Inner half of a toy robot's left forearm with its closed fist, which grips nothing. The outer half meets it at Z = 0. X is up, Y toward the hand and Z outward, from the elbow end (mm).

- The upper arm enters at 131° to the forearm. Its end is 14.8 wide and 13.6 deep, centred on (1.6, 6.6) at Z 1.0, and must be enclosed.
- The outer half sends one screw boss, a rectangular key of 5.4 × 7, right through the upper arm, ending at (1.6, 6.6), Z −6.6, and a second to (−8, 34), Z −4. Both have pilots for 2.3 mm screws.
- The trunk's side is 33 away inboard. The hand may reach Y 90.
- A child turns the arm by the hand; the shoulder slips at about 65 mN·m.
- It must look like a fist with fingers and thumb from the inner side, with no screws on the outside.
- 100,000 a year; falls from a table.

Since no screws may show outside, they go in from this half. Two 7.2 mm sleeves stand up to the outer half's bosses, at Z −6.6 and −4, and sink the heads in 5 mm wells. The first pair also traps the elbow. It doesn't clamp it: the sleeve stops 0.2 mm short of the upper arm, and the boss's rectangular section keeps the forearm from turning on it.

The half is moulded in ABS for falls, with a 1.3 mm wall. Its body swells to 17.5 mm inboard, with raised panels up to 1.2 mm, which leaves more than 10 mm to the trunk. The fist ends at Y 81.

At the elbow the shell is cut to the upper arm's shape with a little play, so the arm enters at its angle and is wrapped on this side.

A thumb is moulded on the fist, and three grooves, 1 mm wide and 0.35 mm deep, part the fingers. A solid thumb, with the fist's wall behind it, would be about 4.2 mm thick, over three times the wall, and would show sink marks and slow the cooling. So a pocket up to 1.9 mm wide and about 8 mm deep hollows it from its flat face on the seam. About 1.3 mm is left on the thumb's outside. The fist's wall stays behind the pocket and keeps the fist closed; it thickens to about 2 mm at the pocket's foot, because the pocket must taper to draw. The thumb starts inside the wrist's end wall, which closes the pocket there. The pocket shows only from the outer side, as a narrow slot beside the outer half. Everything draws straight out inboard, with no side cores.

A 0.6 mm lip along the forearm's seam enters the outer half and keeps the two skins flush. It stops near the wrist, where forearm and fist merge.

The part in CadQuery (millimetres):

```python
"""Forearm inner."""

import math
import cadquery as cq

WALL = 1.3
DRAFT = 1.5
PIN_DRAFT = 0.6
LIP = 0.6  # stepped lip in each seam
SEAM_PLAY = 0.1
REACH = 1.3  # how far a hollow runs past its parting
BURIED = 0.85  # ribs and bosses end this far under the skin
PLAY = 0.15  # round lenses and trapped pieces
CLEAR_D = 2.6
WELL_D = 5
SLEEVE_D = 7.2
WELL_FLOOR = 1.8
SHOULDER_Z = 170
DOME_DROP = 3.5  # the upper arm's dome lies this far under the shoulder's axis
ARM_LEAN = 22.5
ELBOW_X = 72.5
ELBOW_R = 7.4
ELBOW_DEEP = 6.8
ELBOW_PIN = 25.5  # down the upper arm: a forearm's screw boss passes through it
FOREARM_AT = (71.5, -3, 143.5)
FOREARM_PITCH = 18.5
FOREARM = ((0, -7, 7, 7, 8, 2), (4, -11, 11, 11, 12, 2), (14, -14.5, 15.5, 15, 15.5, 2), (33, -17.5, 19.5, 17.5, 18, 2.1), (47, -16.5, 18, 16, 16, 2.1), (59, -14.5, 14.5, 14, 12, 2.1))
FIST = ((55, -12, 11.5, 11.5, 8, 3), (63, -13, 11.5, 14, 5.5, 3.5), (71, -13.5, 11, 16.5, 3.4, 4.5), (77, -13.2, 10.5, 14.5, 3, 4.5), (81, -12, 9.5, 9, 3, 4.5))
THUMB = ((58, 7.5, 13.3, 7, 1, 2.5), (65, 7.5, 14.5, 9.5, 1, 2.5), (70, 7.5, 13.8, 10, 1, 2.5), (73, 7.5, 12, 7.5, 1, 2.5))  # starts inside the wrist's end wall
THUMB_POCKET = ((11.5, 59.1), (11, 71), (20, 71), (20, 59.1))  # hollows the thumb from the seam, and leaves the walls of fist and wrist
FINGER_GAPS = (-7.2, -1.3, 4.6)
FOREARM_CUFF = ((-24, 12), (9, 12), (7, 20), (12, 28), (9, 35), (-24, 35))
FOREARM_PLATE = ((16.6, 31), (24, 31), (24, 43), (16, 43))
FOREARM_GUARD = ((14, 46), (24, 46), (24, 57), (12, 57))
FOREARM_SCREW = (-8, 34, -4)


def blended(rows, count=240):
    """Many rows on curves that pass through the given ones and never overshoot them."""
    steps = [math.hypot(b[0] - a[0], max(abs(v - u) for u, v in zip(a[1:4], b[1:4]))) for a, b in zip(rows, rows[1:])]
    rates = [[(v - u) / h for u, v in zip(a, b)] for a, b, h in zip(rows, rows[1:], steps)]
    slopes = [rates[0], *([2 * p * q / (p + q) if p * q > 0 else 0 for p, q in zip(a, b)] for a, b in zip(rates, rates[1:])), rates[-1]]
    out = []
    for i in range(count):
        s, k = i * sum(steps) / (count - 1), 0
        while k < len(steps) - 1 and s > steps[k]:
            s, k = s - steps[k], k + 1
        t, h = s / steps[k], steps[k]
        out.append([(1 + 2 * t) * (1 - t) ** 2 * a + t * (1 - t) ** 2 * h * p + t * t * (3 - 2 * t) * b + t * t * (t - 1) * h * q
                    for a, b, p, q in zip(rows[k], rows[k + 1], slopes[k], slopes[k + 1])])
    return out


def between(rows, marks, mark):
    """The row at a mark, on the straight line between its two neighbours."""
    k = min(max(sum(m <= mark for m in marks) - 1, 0), len(rows) - 2)
    t = min(max((mark - marks[k]) / (marks[k + 1] - marks[k]), 0), 1)
    return [u + (v - u) * t for u, v in zip(rows[k], rows[k + 1])]


def sunk(rows, depth, opened):
    """The rows of the surface that lies depth under the given one, or over it if depth is negative."""
    marks, pick = [r[0] for r in rows], min if depth > 0 else max
    first = marks[0] + (-1 if "start" in opened else depth)
    last = marks[-1] - (-1 if "end" in opened else depth)
    out = []
    for i in range(160):
        s = first + (last - first) * (1 - math.cos(math.pi * i / 159)) / 2
        near = [(between(rows, marks, s + depth * math.sin(t * math.pi / 40)), depth * math.cos(t * math.pi / 40)) for t in range(-20, 21)
                if depth > 0 or opened or marks[0] - 1e-6 <= s + depth * math.sin(t * math.pi / 40) <= marks[-1] + 1e-6]
        out.append([s, -pick(-r[1] - d for r, d in near), pick(r[2] - d for r, d in near), pick(r[3] - d for r, d in near), between(rows, marks, s)[4]])
    return out


def arch(row, side, base, lean, tilt):
    """Half a superellipse that stands on the plane Z = base; it leans in by lean, and its plane by tilt, for draft."""
    s, a0, a1, high, n = row
    middle, half, high = (a0 + a1) / 2, (a1 - a0) / 2, high - base
    lean = min(lean * high, 0.5 * half)
    fine = []
    for k in range(201):
        turn = k * math.pi / 200
        rise = math.sin(turn) ** (2 / n) if 0 < k < 200 else 0
        fine.append((middle + (half - lean * rise) * math.copysign(abs(math.cos(turn)) ** (2 / n), math.cos(turn)), high * rise))
    run = [0]
    for p, q in zip(fine, fine[1:]):
        run.append(run[-1] + math.dist(p, q))
    spots = [between(fine, run, run[-1] * k / 12) for k in range(13)]
    ways = [cq.Vector(-lean, way * high * tilt, side * way * high).normalized() * (run[-1] / 12) for way in (1, -1)]
    points = [cq.Vector(a, s + tilt * (z + base), side * (z + base)) for a, z in spots]
    return cq.Edge.makeSpline(points, tangents=ways, parameters=list(range(13)), scale=False)


def closed(faces):
    return cq.Solid.makeSolid(cq.Shell.makeShell(faces)).fix()


def form(rows, side, depth=0, opened=(), base=None):
    """One half of a sculpted body, lofted through rows (place, from, to across it, below, above the parting, fullness).
    With a depth: the surface so far under the skin, which reaches past the parting and past the opened ends; a negative depth stands proud."""
    fine = blended([(r[0], r[1], r[2], r[4] if side > 0 else r[3], r[5][side > 0] if isinstance(r[5], tuple) else r[5]) for r in rows])
    fine = sunk(fine, depth, opened) if depth else fine
    base = base if base is not None else -REACH if depth > 0 else 0
    run = [0]
    for a, b in zip(fine, fine[1:]):
        run.append(run[-1] + math.hypot(b[0] - a[0], max(abs(v - u) for u, v in zip(a[1:4], b[1:4]))))
    count = min(max(round(run[-1] / 4), 14), 30)
    picked = [between(fine, run, run[-1] * k / (count - 1)) for k in range(count)]
    slope, arches = math.tan(math.radians(DRAFT)), []
    for k, row in enumerate(picked):
        a, b = picked[max(k - 1, 0)], picked[min(k + 1, count - 1)]
        steep = min(math.hypot(1, max(abs(b[1] - a[1]), abs(b[2] - a[2])) / (b[0] - a[0])), 4)
        tilt = slope * (1 - 2 * (row[0] - picked[0][0]) / (picked[-1][0] - picked[0][0]))
        arches.append(cq.Wire.assembleEdges([arch(row, side, base, slope * steep, tilt)]))
    skin = cq.Workplane(obj=cq.Solid.makeLoft(arches)).faces("%BSPLINE").val()
    for k in range(1, 20):  # even spans along the skin
        skin._geomAdaptor().InsertVKnot(k / 20 + 0.003, 1, 1e-9)
    edges = sorted(skin.Edges(), key=lambda e: abs(e.positionAt(0.5).z - side * base))
    chords = [cq.Edge.makeLine(e.startPoint(), e.endPoint()) for e in edges[2:]]
    loops = [[*edges[:2], *chords], *([e, c] for e, c in zip(edges[2:], chords))]
    return closed([skin, *(cq.Face.makeFromWires(cq.Wire.assembleEdges(loop)) for loop in loops)])


def outline(points, z, grow):
    """The corners of a polygon at height z, moved outward by grow."""
    spots = [cq.Vector(x, y, z) for x, y in points]
    if sum(a.cross(b).z for a, b in zip(spots, spots[1:] + spots[:1])) < 0:
        spots.reverse()
    ways = [(b - a).normalized() for a, b in zip(spots, spots[1:] + spots[:1])]
    out = [cq.Vector(w.y, -w.x, 0) for w in ways]
    return [p + (out[k - 1] + out[k]) * (grow / (1 + out[k - 1].dot(out[k]))) for k, p in enumerate(spots)]


def prism(points, z0, z1, radius=0, draft=DRAFT, level=None):
    """A polygon drawn from z0 to z1, narrowing by the draft; it has its given size at z0, or at level."""
    slope = math.tan(math.radians(draft)) * math.copysign(1, z1 - z0)
    low, high = (outline(points, z, -slope * (z - (z0 if level is None else level))) for z in (z0, z1))
    sides = [[low[k - 1], low[k], high[k], high[k - 1]] for k in range(len(low))]
    solid = closed([cq.Face.makeFromWires(cq.Wire.makePolygon(loop, close=True)) for loop in (low, high, *sides)])
    if radius:
        solid = solid.fillet(radius, [e for e in solid.Edges() if abs(e.tangentAt(0.5).z) > 0.1])
    return solid


def box(x0, x1, y0, y1):
    return ((x0, y0), (x1, y0), (x1, y1), (x0, y1))


def post(x, y, d, z0, z1, draft=PIN_DRAFT):
    """A round post or hole, d across at z1 and wider by the draft at z0."""
    at, way = cq.Vector(x, y, z0), cq.Vector(0, 0, math.copysign(1, z1 - z0))
    wide = d / 2 + abs(z1 - z0) * math.tan(math.radians(draft))
    return cq.Solid.makeCone(wide, d / 2, abs(z1 - z0), at, way) if draft else cq.Solid.makeCylinder(d / 2, abs(z1 - z0), at, way)


def joined(*solids):
    return solids[0].fuse(*solids[1:]) if len(solids) > 1 else solids[0]


def relief(rows, side, high, *patches):
    """Raised panels: what the patches cover of a body, high above its skin."""
    return form(rows, side, -high).intersect(joined(*patches))


def recess(rows, side, deep, *patches):
    """Cutters for sunk panels: what the patches cover of a body, down to deep under its skin."""
    return joined(*patches).cut(form(rows, side, deep))


def rim(rows, side, depth, z0, z1):
    """The outline of a body on its parting, depth inside the skin, drawn from z0 to z1: a seam's lip or its rebate."""
    flat = cq.Workplane(obj=form(rows, side, depth, base=0)).faces("|Z").val()
    return cq.Solid.extrudeLinear(flat.translate(cq.Vector(0, 0, z0)), cq.Vector(0, 0, z1 - z0))


def lip(rows, side):
    return rim(rows, side, WALL / 2 + SEAM_PLAY / 2, side * 0.5, -side * LIP)


def beyond(inside, side):
    return cq.Solid.makeBox(500, 500, 80, cq.Vector(-250, -200, 0.3 if side > 0 else -80.3)).cut(inside)


def within(inside, side, *features):
    """Ribs and bosses, cut off where they are buried in the wall."""
    return joined(*features).cut(beyond(inside, side))


def sleeve(x, y, level, side):
    return post(x, y, SLEEVE_D, side * 45, level)


def well(x, y, level, side):
    """The counterbore and clearance hole in a sleeve."""
    return joined(post(x, y, WELL_D, side * 46, level + side * WELL_FLOOR), post(x, y, CLEAR_D, level + side * (WELL_FLOOR + 0.5), level - side, 0))


def forearm_frame(at, pitch):
    tip = math.radians(pitch)
    return cq.Plane(origin=at, xDir=(0, -math.sin(tip), math.cos(tip)), normal=(1, 0, 0))


def upper_arm_frame(hand):
    lean = math.radians(ARM_LEAN)
    return cq.Plane(origin=(0, 0, SHOULDER_Z - DOME_DROP), xDir=(hand, 0, 0), normal=(0, -hand * math.cos(lean), hand * math.sin(lean)))


def elbow(at, pitch):
    """Where the upper arm's cross hole lies in a forearm, and how far the upper arm lies off the forearm's parting."""
    hand = 1 if at[0] > 0 else -1
    return forearm_frame(at, pitch).toLocalCoords(upper_arm_frame(hand).toWorldCoords((ELBOW_X, -ELBOW_PIN, 0)))


def elbow_socket(at, pitch, side):
    spot, inner = elbow(at, pitch), -1 if at[0] > 0 else 1
    deep = lambda more, lean: [max(ELBOW_R + more + s * spot.z + lean * (s == inner), 3) for s in (-1, 1)]
    r, full = ELBOW_DEEP + PLAY + 0.25, tuple(3 + 0.4 * max(s * spot.z, 0) for s in (-1, 1))
    rows = ((ELBOW_PIN - 32.3, -r + 1, r - 1, *deep(-0.5, 0), full), (-3, -r, r, *deep(0.3, 0), full), (6, -r, r, *deep(0.4, 0.3), full), (22, -r - 1.1, r + 1.1, *deep(0.4, 7), full))
    return along_upper_arm(form(rows, side, base=-2), at, pitch)


def along_upper_arm(solid, at, pitch):
    """From the cross hole, with Y up the upper arm, into a forearm."""
    spot = elbow(at, pitch)
    return solid.rotate(cq.Vector(0, 0, 0), cq.Vector(0, 0, 1), -ARM_LEAN - pitch - 90).translate(cq.Vector(spot.x, spot.y, 0))


def forearm_screws(at, pitch, second, inner):
    """Both go in from the inner side; the first one's boss passes through the upper arm."""
    spot = elbow(at, pitch)
    return ((spot.x, spot.y, spot.z + inner * (ELBOW_R + 0.2)), second)


def forearm_inside(side, depth):
    return joined(form(FOREARM, side, depth), form(FIST, side, depth, opened=("start",)))


side = -1

patch = lambda points, r=1: prism(points, -side, side * 30, r, draft=2, level=side * 12)
screws = forearm_screws(FOREARM_AT, FOREARM_PITCH, FOREARM_SCREW, -1)
finger_gaps = [prism(box(x - 0.5, x + 0.5, 66, 84), -24, -1.5, draft=PIN_DRAFT, level=-1.5) for x in FINGER_GAPS]

shell = (
    cq.Workplane(obj=form(FOREARM, side))
    .union(form(FIST, side))
    .union(relief(FOREARM, side, 0.7, patch(FOREARM_GUARD), patch(FOREARM_CUFF)))
    .union(relief(FOREARM, side, 1.2, patch(FOREARM_PLATE)))
    .union(form(THUMB, side))
    .cut(form(THUMB, side, WALL, opened=("start",)).intersect(prism(THUMB_POCKET, 2, -20, draft=PIN_DRAFT, level=0)))
    .cut(recess(FIST, side, 0.35, *finger_gaps))
    .union(lip(FOREARM, side).cut(cq.Solid.makeBox(60, 18, 6, cq.Vector(-30, 52, -3))))
    .cut(forearm_inside(side, WALL))
    .cut(elbow_socket(FOREARM_AT, FOREARM_PITCH, side))
    .union(within(forearm_inside(side, BURIED), side, *(sleeve(*screw, side) for screw in screws)))
)
for screw in screws:
    shell = shell.cut(well(*screw, side))

result = shell
```
